- Closes a service opening under an aircraft's starboard wing and carries the aileron servo, so that both come out together.
- Datum: centre of the opening on the wing's outer surface; x outboard, y aft, z into the wing.
- Opening: 60 (x) x 56 (y), corner radius 6, in a 0.8 mm skin. A frame behind it starts at z 1.1 and is open over 55 x 51 mm, but for four round pads of 12 mm diameter in the corners. They carry M3 threads at x ±24.5, y ±22.5.
- Servo: 30 x 30 x 10 mm, lying flat. Its output axis runs along x through y 8, z 6.3.
- Its ears rest at x 1 and take 2.2 mm screws at y ±18.2.
- Its arm, 3 mm thick at x 10 to 13, points out of the wing and swings 45° each way. It is 18 mm long from the axis to the pushrod's ball, and narrows from 9 mm wide at the axis to 5.6 at the ball.
- Load: 1 N m at the output, 56 N in the pushrod.
- 50 a year, dusty air.

A flat lid with two posts and two ribs standing on it, handed for one wing, is a small printing job in PA12. Moulding would need a tool for 50 pieces.

The lid is 59.2 x 55.2 mm, for a 0.4 mm joint all round, and 1.2 mm thick. It rests on the frame at z 1.1, so its outside is almost flush with the skin. Four 3.4 mm holes match the frame's threads.

Two posts of 6 x 5.6 mm rise 9.8 mm beside the servo, behind its ears. The servo's torque loads them with 1 N m / 36.4 mm = 27 N each, besides their share of the pushrod's force. Their 1.7 mm pilot holes run along x for tapping screws.

A plain lid would be too soft for this load. The pushrod pulls 12 mm outside it and tilts the servo with 56 N x 12 mm = 0.67 N m. Over the 48 mm from two screws to the frame's far edge that makes 14 N, which pushes the lid outward midway between those screws, 49 mm apart. Half a plain lid, 28 mm wide, in PA12 of 1,700 MPa would bend about 5 mm under it, even without the arm's slot. So a rib stands on the inside beyond each post, 3 mm wide and 6 high, at y 21.5 to 24.5 and y -24.5 to -21.5, from x -17 to 17.

Each screw holds 7 N. The rib, with only the 6.6 mm of lid beside the slot, has a second moment of area of 126 mm⁴ and gives 7 x (24.5³ - 7.5³) / (3 x 1,700 x 126) = 0.16 mm. The 7.5 mm of bare lid from its end to the screw, taken as 12 mm wide, gives 7 x 7.5³ / (3 x 1,700 x 1.73) = 0.33 mm. That leaves about 0.5 mm.

The ribs clear the servo's ears by 0.5 mm, the frame's edge by 1 mm and its pads by 1.5 mm. A tie 6 mm wide joins each post to its rib, which spreads the post's load along the lid and leaves no narrow slit to hold powder.

The arm leaves through a slot 26 mm long and 5 wide. At 45° the arm's edge is about 11 mm from the axis where it crosses the lid, so it stays clear of the ends. The slot is kept narrow against dust.

CAD program (FreeCAD, mm):

```python
"""Starboard servo cover: the port one, drawn with the brief's x values, then mirrored. Only in the result does x run inboard, with their signs changed."""

import FreeCAD as App
import Part
from FreeCAD import Vector

GLUE = 0.15  # bond line under a skin
CLEAR = {2: 2.3, 2.2: 2.5, 2.9: 3.2, 3: 3.4, 4: 4.5, 5: 5.5}  # clearance holes by screw size
PILOT = {2.2: 1.7, 2.9: 2.3}  # pilot holes for tapping screws
WING_T = 0.8
BAY = (60, 56)
BAY_R = 6
COVER_T = 1.2
COVER_RIB = (34, 3, 6)  # stiffens the lid between two screws
COVER_RIB_Y = 23  # between the servo's ears and the frame
BAY_SCREW = (49, 45)
AILERON_SERVO = (8, 8, 6.3)
SERVO_OFFSET = 8
EAR_Z = -7
EAR_PITCH = 36.4
ARM_Z = 2
ARM_T = 3


def grid(pitch, at=(0, 0)):
    return [(at[0] + i * pitch[0] / 2, at[1] + j * pitch[1] / 2) for i in (1, -1) for j in (1, -1)]


def block(length, width, height, x, y, z):
    """A box standing on the point at the centre of its base."""
    return Part.makeBox(length, width, height, Vector(x - length / 2, y - width / 2, z))


def slot(length, width, height, x, y, z):
    """A round-ended bar along y, standing on the point at the centre of its base."""
    r = width / 2
    h = length / 2 - r
    a, b = Vector(x + r, y - h, z), Vector(x + r, y + h, z)
    c, d = Vector(x - r, y + h, z), Vector(x - r, y - h, z)
    wire = Part.Wire([
        Part.LineSegment(a, b).toShape(),
        Part.Arc(b, Vector(x, y + length / 2, z), c).toShape(),
        Part.LineSegment(c, d).toShape(),
        Part.Arc(d, Vector(x, y - length / 2, z), a).toShape(),
    ])
    return Part.Face(wire).extrude(Vector(0, 0, height))


EAR_HOLES = [-SERVO_OFFSET + way * EAR_PITCH / 2 for way in (1, -1)]
BAY_FLOOR, SERVO_BAY_SCREWS = WING_T + 2 * GLUE, grid(BAY_SCREW)


def make_port_servo_cover():
    x, y, z = AILERON_SERVO
    bottom = BAY_FLOOR - COVER_T
    cover = block(BAY[0] - 0.8, BAY[1] - 0.8, COVER_T, 0, 0, bottom)
    corners = [e for e in cover.Edges if abs(e.Length - COVER_T) < 1e-6]
    cover = cover.makeFillet(BAY_R, corners)

    openings = [
        Part.makeCylinder(CLEAR[3] / 2, COVER_T + 2, Vector(sx, sy, bottom - 1))
        for sx, sy in SERVO_BAY_SCREWS
    ]
    openings.append(slot(26, ARM_T + 2, COVER_T + 2, x + ARM_Z + ARM_T / 2, y, bottom - 1))  # the arm comes out here
    cover = cover.cut(openings)

    post_x = x + EAR_Z - 3
    added = [block(6, 5.6, z + 3.5, post_x, y + ear, BAY_FLOOR) for ear in EAR_HOLES]  # posts for the servo's ears
    for way in (1, -1):
        added.append(block(*COVER_RIB, 0, way * COVER_RIB_Y, BAY_FLOOR))
        added.append(block(6, 2, COVER_RIB[2], post_x, way * (COVER_RIB_Y - 1.5), BAY_FLOOR))  # ties between posts and ribs
    cover = cover.multiFuse(added).removeSplitter()

    pilots = [
        Part.makeCylinder(PILOT[2.2] / 2, 7, Vector(x + EAR_Z, y + ear, z), Vector(-1, 0, 0))
        for ear in EAR_HOLES
    ]
    return cover.cut(pilots)


result = make_port_servo_cover().mirror(Vector(0, 0, 0), Vector(1, 0, 0))
Part.show(result)
```
